Under the roof of an enclosed lab robot, a fan blows cabin air up through a HEPA filter. The plenum joins the two and carries the filter. Datum: the centre of the filter's underside, x along its length, in mm.

The filter is 520 x 210 x 22 and weighs 0.55 kg. At each end a roof joist stands 0.2 off it, its underside level with the datum, with M4 nuts at x ±272, y ±70. Nothing else holds the filter in y. A closed-cell foam ring, 508 x 208 outside, 11 wide and 25 thick, seals between filter and plenum and should be squeezed by about a third. Above the filter, a second foam ring, 518 x 208 outside, 11 wide and 6 thick, is squeezed to 4 against the roof and keeps the filter down. The fan hangs below the middle: 120 square, bore 116, M4 screws at ±52.5 both ways. It builds up at most 150 Pa.

UV-C lamps burn alongside; their holders start at y -132 and 157. We make 300 machines a year, with one plenum each.

UV-C from the lamps alongside would make most plastics brittle, so this is a tray of 1.5 mm aluminium 5052-H32, laser-cut, bent and anodised.

Its depth sets the seal. The tray is 18 mm deep outside, which leaves 16.5 mm above its floor, and the 25 mm foam is squeezed by 34%. The foam is the airtight wall, so the tray's corners can stay open and need no welding.

At both ends a flange turns outward, level with the filter's underside. It screws to the joists through four 5 mm holes, and its inner edge reaches under the filter and carries it. The two long sides rise 12 mm beside the filter with 0.2 mm of play, since nothing else locates it that way.

The floor has a 116 mm hole to match the fan's bore, and four 5.4 mm holes for press-in M4 nuts. The load is mostly the foam's own push. Soft closed-cell foam squeezed by a third presses back with roughly 20 to 50 kPa, which on the ring's 153 cm² is 300 to 760 N. The rest is small: 150 Pa x 0.486 x 0.186 m inside the foam is 14 N, the filter 5 N and the fan 2 N. At 780 N in all, each end flange takes 390 N at 17 mm from its screws. That is 6.7 N m on a section of 205 x 1.5 mm, or 87 MPa, under half the sheet's yield of about 190 MPa.

The model, in OpenSCAD:

```openscad
// Plenum.

$fn = 192;

SKIN = 1.5;
VENT_Y = 225;
FILTER = [520, 210, 22];
PLENUM_H = 18;
LEDGE = 6;
FAN = 120;
FAN_PITCH = 105;
NUT_X = 272;
PLENUM_Y = [VENT_Y - 70, VENT_Y + 70];
eps = 0.01;

a = FILTER[0] / 2 - LEDGE + SKIN;
b = FILTER[1] / 2 + 0.2 + SKIN;

function grid(a, b) = [for (i = [-1, 1], j = [-1, 1]) [i * a / 2, j * b / 2]];

function left(way) = [-way.y, way.x];

// Arc of radius r in the right-angled corner p, between the directions u and v.
function bend(p, u, v, r) =
    let (steps = $fn / 4)
    [for (i = [0 : steps])
        let (t = 90 * i / steps)
        p + r * (v - u) + r * (sin(t) * u - cos(t) * v)];

module bore(d, z0, z1, points = [[0, 0]]) {
    for (p = points)
        translate([p.x, p.y, z0 - eps])
            cylinder(d = d, h = z1 - z0 + 2 * eps);
}

// Section of bent sheet: the metal lies left of a right-angled path; inside radii are one thickness.
module fold(path, t) {
    n = len(path) - 1;
    ways = [for (i = [0 : n - 1]) (path[i + 1] - path[i]) / norm(path[i + 1] - path[i])];
    near = [
        path[0],
        for (i = [1 : n - 1])
            let (u = ways[i - 1], v = ways[i])
            each bend(path[i], u, v, cross(u, v) > 0 ? 2 * t : t),
        path[n]
    ];
    far = [
        path[0] + t * left(ways[0]),
        for (i = [1 : n - 1])
            let (u = ways[i - 1], v = ways[i])
            each bend(path[i] + t * (left(u) + left(v)), u, v, cross(u, v) > 0 ? t : 2 * t),
        path[n] + t * left(ways[n - 1])
    ];
    polygon(concat(near, [for (i = [len(far) - 1 : -1 : 0]) far[i]]));
}

difference() {
    union() {
        rotate([90, 0, 0])
            linear_extrude(2 * (b - 4), center = true)
                fold([[-a - 26, -SKIN], [-a, -SKIN], [-a, -PLENUM_H],
                      [a, -PLENUM_H], [a, -SKIN], [a + 26, -SKIN]], SKIN);
        rotate([90, 0, 90])
            linear_extrude(2 * (a - 4), center = true)
                fold([[-b, 12], [-b, -PLENUM_H], [b, -PLENUM_H], [b, 12]], SKIN);
    }
    bore(FAN - 4, -PLENUM_H, 0);
    bore(5.4, -PLENUM_H, 0, grid(FAN_PITCH, FAN_PITCH));
    bore(5, -SKIN, 0, [for (s = [-1, 1], y = PLENUM_Y) [s * NUT_X, y - VENT_Y]]);
}
```
